A robot vacuum's dust bin is emptied by its dock through a port in the rear wall, which has to stay shut while the robot cleans. The port is 54 mm wide and 14 high, in a flat face at the bottom of a recess 61.5 mm wide. Measured from the port's lower edge, the recess runs from 1.5 mm below to 19.5 mm above. While cleaning, the bin's inside is up to 2,700 Pa below the room; in the dock, much stronger suction from outside must open the port. Dust and hair pass through. 100,000 a year are needed, and nothing may need adjusting.

The two suctions pull opposite ways, so a simple check valve on the outside of the port works without a latch: the robot's own vacuum holds it shut and the dock's pulls it open. A hinged plate would need a pin and a spring, and hair would find both. One piece of EPDM sheet is seal, hinge and spring together.

It is 60 × 20 mm, with its top 4 mm bonded above the port and the other 16 mm free to swing. It laps the port by 3 mm at each side and 1 mm below. The robot's suction presses on 54 × 14 = 756 mm² with about 2 N, so I make it 1 mm thick; a thinner sheet would be drawn into the port more easily. The short lap below is the weak spot, to be tested at full suction.

The corners are rounded to 2 mm, and it is cut on a steel-rule die.

CAD program (CadQuery, mm):

```python
"""Flap. Rubber, bonded along its top edge; it springs shut by itself. Drawn lying flat: y runs up from its lower edge, which sits 1 mm below the port's."""

import cadquery as cq

FLAP = (60, 20)
FLAP_T = 1

result = (
    cq.Workplane("XY")
    .box(FLAP[0], FLAP[1], FLAP_T, centered=(True, False, False))
    .edges("|Z")
    .fillet(2)
)
```
